An autoclave's 36 kg lid turns on one horizontal pin behind the chamber's mouth, and a cheek at each end of the pin carries it, 600 a year. The cheek stands on a flat plate, the datum, which reaches 36 mm in front of the pin and 30 mm behind it; the pin, 15.95 mm in diameter, lies with its axis 37 mm above the plate and must be free to rise 0.5 mm, because under steam the lid lifts about 0.33 mm before its locking pins hold it, and the hinge must take none of that thrust. Between the lid's bearing and the clip on the pin's end there are 16 mm for the cheek; the worst load comes when someone pushes the fully open lid against its stop with 100 N, which levers the pin upward with about 2.5 kN at each cheek, and spilt media and wiping are normal.

The pin has to be held firmly front to back yet be free to rise, so its hole is an upright slot, 16 mm wide and 16.5 mm high. At the bottom of the slot the pin's axis is 37 mm above the plate. The locking pins stop the lid after 0.33 mm, before the hinge pin has used up its 0.5 mm.

The cheek is laser cut from 15 mm 316L plate, 40 mm wide with a rounded top of 20 mm radius. That leaves 12 mm of metal on each side of the slot and 11.5 mm above it. At 2.5 kN the sides see 2,500 / (24 × 15) = 7 MPa, and the pin presses on the slot with about 10 MPa, gentle enough for soft stainless steel.

Welding would pull two finished slots out of line. They are milled afterwards, both together, so that the pin turns freely. Electropolishing follows.

The part in OpenSCAD (millimetres):

```openscad
// Hinge cheek, drawn lying flat, with y pointing up. The origin is the pin's axis at the bottom of the slot; the plate that the cheek stands on is at y = -37.
// RIM_Z and HINGE_Z are the heights of that plate and of the pin's axis above the floor.

$fn = 96;

RIM_Z = 1033;
HEAVY_T = 15;  // thickness of the cheek
HINGE_Z = 1070;
HINGE_D = 16;
HINGE_R = 20;
HINGE_PLAY = 0.5;  // the hinge pin can rise so far in its slots, so that the locking pins alone take the thrust

module slot(play, d) {
    hull()
        for (y = [0, play])
            translate([0, y])
                circle(d = d);
}

module cheek() {
    linear_extrude(HEAVY_T)
        difference() {
            union() {
                circle(HINGE_R);
                translate([-HINGE_R, RIM_Z - HINGE_Z])
                    square([2 * HINGE_R, HINGE_Z - RIM_Z]);
            }
            slot(HINGE_PLAY, HINGE_D);
        }
}

cheek();
```
